- Closes the neck of a garden tap and is the nut in which the valve spindle rises. Heights are from its sealing face, up positive.
- Neck: M20 x 1.5 female thread from -1 to -12.7 mm, under a 26 x 20.2 x 1 mm hard sealing ring.
- Below: a 17.6 mm valve cup rises to -11.4 mm.
- Spindle: M12 x 1.75. The top of its thread is at -0.3 mm when shut and must be stopped at +4.5 mm. Above it runs a 7.9 mm shank.
- Shank seal: a rubber ring, 11.5 mm outside and 3 mm thick, to be shortened by 0.3 mm.
- Gland that presses it: M13 x 1, 7.8 mm long under its hexagon, ending in an unthreaded 11.3 mm nose. A hollow cone in the nose's end, 10.7 mm wide at its mouth and 1.25 mm deep, takes up the rubber that the squeeze displaces and wedges it onto the shank. The hexagon starts 1 mm clear of the head.
- Tightened to 12 N m with a common spanner; 1.7 kN spindle thrust; 2 MPa water.
- Wet, outdoors; 100,000 a year.

A spanner hexagon, a flange and a slim top in one piece suit a hot forging, here in CW617N, turned from both ends. The hexagon is 17 mm across flats with 1 degree of draft.

The threaded spigot ends at -10.5 mm, 0.9 mm clear of the risen cup. It has 6.85 mm of full M20 thread, about 4.6 turns. A short land above the thread relief centres the sealing ring.

Inside, the M12 thread runs from the spigot's end to +0.35 mm. A 12.4 mm recess follows, then a 2 mm collar with an 8 mm bore. The collar's underside, at 4.5 mm, is the opening stop, and its bore guides the shank.

The stuffing box is 9.5 mm deep: 2.7 mm of squeezed ring plus 6.8 mm of gland. Its lower part is a plain 11.5 mm bore, so the ring never touches a thread. A relief lets the M13 thread be cut full to its end.

CAD program (CadQuery, mm):

```python
"""Head."""

import math

import cadquery as cq

LEAD = 0.3  # chamfer on ends and mouths
STOCK = 1  # the disc under the hexagon stays this far inside the flange's rim
PACKING = (11.5, 7.7, 3)
HEAD_FLANGE_D, HEAD_FLANGE_T, HEAD_FLANGE_ROUND = 26, 1.8, 0.6
HEAD_AF, HEX_DRAFT, HEX_ROUND, HEX_ROOT = 17, 1, 1, 0.6  # for a 17 spanner
HEAD_CORNER_D, HEAD_CONE_Z, HEAD_CONE_TOP = 20, 7, 9
HEAD_TOP_D, HEAD_H = 16.3, 16  # the top is turned from inside the drafted hexagon
HEAD_THREAD = 20
HEAD_SPIGOT = 10.5
HEAD_LEAD = 1
HEAD_RELIEF_D, HEAD_RELIEF, HEAD_LAND = 17.7, 2.15, 0.5  # the land centres the seal
HEAD_THREAD_TOP = -HEAD_LAND - HEAD_RELIEF
GUIDE_D, GUIDE_T = 8, 2  # the collar that guides and stops the spindle
RECESS_D, RECESS_H = 12.4, 4.15
BOX_D, BOX_DEPTH = PACKING[0], 9.5  # stuffing box: its plain bore takes the packing and the gland's nose
BOX_THREAD_L, BOX_RELIEF_D, BOX_RELIEF, BOX_LEAD = 4.5, 13.2, 1.5, 0.25
BOX_FLOOR, BOX_MOUTH = HEAD_H - BOX_DEPTH, HEAD_H - BOX_THREAD_L - BOX_RELIEF
STOP_Z = BOX_FLOOR - GUIDE_T
GLAND_THREAD = 13
SCREW_D = 12


def turned(*outline):
    """A solid of revolution about z, from its outline as (diameter, z)."""
    return (
        cq.Workplane("XZ")
        .polyline([(d / 2, z) for d, z in outline])
        .close()
        .revolve(360, (0, 0, 0), (0, 1, 0))
    )


def head_hexagon(top=HEAD_CONE_TOP):
    """The spanner hexagon as it is forged, on the middle of the flange."""
    hexagon = cq.Sketch().regularPolygon(HEAD_AF / math.sqrt(3), 6, angle=30).vertices().fillet(HEX_ROUND)
    r = HEAD_CORNER_D / 2
    root = cq.selectors.BoxSelector(
        (-r, -r, HEAD_FLANGE_T - 0.1), (r, r, HEAD_FLANGE_T + 0.1), boundingbox=True
    )
    return (
        cq.Workplane("XY")
        .circle(HEAD_FLANGE_D / 2 - STOCK)
        .extrude(HEAD_FLANGE_T)
        .faces(">Z")
        .workplane()
        .placeSketch(hexagon)
        .extrude(top - HEAD_FLANGE_T, taper=HEX_DRAFT)
        .edges(root)
        .fillet(HEX_ROOT)
    )


end, recess, box_thread = -HEAD_SPIGOT, STOP_Z - RECESS_H, HEAD_H - BOX_THREAD_L

head = head_hexagon().cut(
    turned((HEAD_CORNER_D, HEAD_CONE_Z), (HEAD_CORNER_D, HEAD_CONE_TOP), (HEAD_TOP_D, HEAD_CONE_TOP))
)

# threaded spigot, relief, land, flange and round top
body = turned(
    (0, end), (HEAD_RELIEF_D, end), (HEAD_THREAD, end + HEAD_LEAD), (HEAD_THREAD, HEAD_THREAD_TOP),
    (HEAD_RELIEF_D, HEAD_THREAD_TOP), (HEAD_RELIEF_D, -HEAD_LAND), (HEAD_THREAD, -HEAD_LAND), (HEAD_THREAD, 0),
    (HEAD_FLANGE_D, 0), (HEAD_FLANGE_D, HEAD_FLANGE_T),
    (HEAD_TOP_D, HEAD_FLANGE_T), (HEAD_TOP_D, HEAD_H - LEAD), (HEAD_TOP_D - 2 * LEAD, HEAD_H), (0, HEAD_H),
)
body = (
    body.edges("%CIRCLE")
    .edges(cq.selectors.RadiusNthSelector(-1))
    .edges(">Z")
    .fillet(HEAD_FLANGE_ROUND)
)
head = head.union(body)

# from below: spindle thread, recess, collar, stuffing box, relief, gland thread
head = head.cut(
    turned(
        (0, end), (SCREW_D, end), (SCREW_D, recess), (RECESS_D, recess), (RECESS_D, STOP_Z), (GUIDE_D, STOP_Z),
        (GUIDE_D, BOX_FLOOR), (BOX_D, BOX_FLOOR), (BOX_D, BOX_MOUTH - BOX_LEAD),
        (BOX_D + 2 * BOX_LEAD, BOX_MOUTH), (BOX_RELIEF_D, BOX_MOUTH),
        (BOX_RELIEF_D, box_thread), (GLAND_THREAD, box_thread), (GLAND_THREAD, HEAD_H), (0, HEAD_H),
    )
)

result = head
```
